A drone's electronics are wired on the bench on one carrier, which then slides into the hull through a nose opening 146 mm wide; 100 a year. From the hub's axis, x sideways and y aft in mm, it hangs on M3 posts at (±42, ±78) and carries, at the front, a 0.26 kg camera gimbal on rubber dampers with 7 mm necks and 3 mm grooves at (±32, -195) and (±32, -155), whose 27 mm pan motor hangs through at (0, -183) and comes in from the front. Underneath go a 40 mm fan at y -100 on two M3 bolts at (16, -116) and (-16, -84), a radio at y -55, a 39 x 58 controller at y 6 that is tied on, and a power board at y 76 on M3 screws at ±29 and ±33.5 from its centre; a gimbal lead passes at (-33, -112), and landings reach 7 g.

Everything shares one plane, so a flat plate does it: phenolic laminate, 3 mm to suit the dampers' grooves, routed in one set-up. It insulates, which matters over a power board. At 104 mm wide and 321 long it passes the nose opening with room for the units' wires.

The front is a fork, open at the end and 34 mm wide, so the gimbal slides in with its motor already hanging. The gimbal also sets the strength. At 7 g it pulls 18 N, about 80 mm ahead of the section through the 37.4 mm fan hole. There 67 mm of width is left, and the stress is about 14 MPa. The bending peaks at the front posts, about 102 mm behind the gimbal's pull, and fades out toward the rear ones. Just behind the front posts the window over the radio leaves only 56 mm of width. If the posts don't help to hold the plate level, the stress there is about 20 MPa, the highest in the plate and still low for this laminate.

Two long windows beside the controller let cable ties go round it. Four more windows lighten the plate between the fixings, and an 11 mm hole passes the gimbal's lead.

The part in CadQuery (millimetres):

```python
"""Tray."""

import cadquery as cq

BOARD_Y = 76
BOARD_SCREW_XY = (29, 33.5)
TRAY_W = 104
TRAY_Y = (-204, 117)
TRAY_T = 3
TRAY_R = 8
TRAY_POST_XY = (42, 78)
GIMBAL_WAY_XY, GIMBAL_WAY_D = (-33, -112), 11
FAN_Y = -100
FAN_PITCH = 32
FAN_BORE = 37.4
CONTROLLER_Y = 6
LINK_Y = -55
TIE_WINDOW_X = (23, 43)
GIMBAL_Y = -183
POD_D = 27
DAMPER_X = 32
DAMPER_Y = (-12, 28)
DAMPER_HOLE = 7
M3_CLEAR = 3.4
SIDES = (1, -1)
TRAY_POSTS = [(s * TRAY_POST_XY[0], t * TRAY_POST_XY[1]) for t in SIDES for s in SIDES]
FAN_BOLTS = [(s * FAN_PITCH / 2, FAN_Y - s * FAN_PITCH / 2) for s in SIDES]
DAMPERS = [(s * DAMPER_X, y) for s in SIDES for y in DAMPER_Y]
BOARD_SCREWS = [(s * BOARD_SCREW_XY[0], t * BOARD_SCREW_XY[1]) for t in SIDES for s in SIDES]


def rounded_plate(x, y, w, h, r):
    return (
        cq.Workplane("XY", origin=(x, y, 0))
        .box(w, h, TRAY_T, centered=(True, True, False))
        .edges("|Z")
        .fillet(r)
    )


tray = rounded_plate(0, sum(TRAY_Y) / 2, TRAY_W, TRAY_Y[1] - TRAY_Y[0], TRAY_R)

# the pan motor hangs through this fork
tray = tray.cut(
    cq.Workplane("XY", origin=(0, GIMBAL_Y - 10, 0))
    .slot2D(20 + POD_D + 7, POD_D + 7, 90)
    .extrude(TRAY_T)
)

for y, w, h in ((-141, 40, 26), (LINK_Y, 48, 28), (CONTROLLER_Y, 20, 38), (BOARD_Y, 46, 58)):  # lightening
    tray = tray.cut(rounded_plate(0, y, w, h, 4))
for s in SIDES:
    tray = tray.cut(
        rounded_plate(s * sum(TIE_WINDOW_X) / 2, CONTROLLER_Y, TIE_WINDOW_X[1] - TIE_WINDOW_X[0], 56, 4)
    )

tray = (
    tray.faces(">Z")
    .workplane(origin=(0, 0, 0))
    .pushPoints([(0, FAN_Y)])
    .hole(FAN_BORE)
    .pushPoints([GIMBAL_WAY_XY])
    .hole(GIMBAL_WAY_D)
    .pushPoints(TRAY_POSTS + FAN_BOLTS + [(x, BOARD_Y + y) for x, y in BOARD_SCREWS])
    .hole(M3_CLEAR)
    .pushPoints([(x, GIMBAL_Y + y) for x, y in DAMPERS])
    .hole(DAMPER_HOLE)
)

result = tray
```
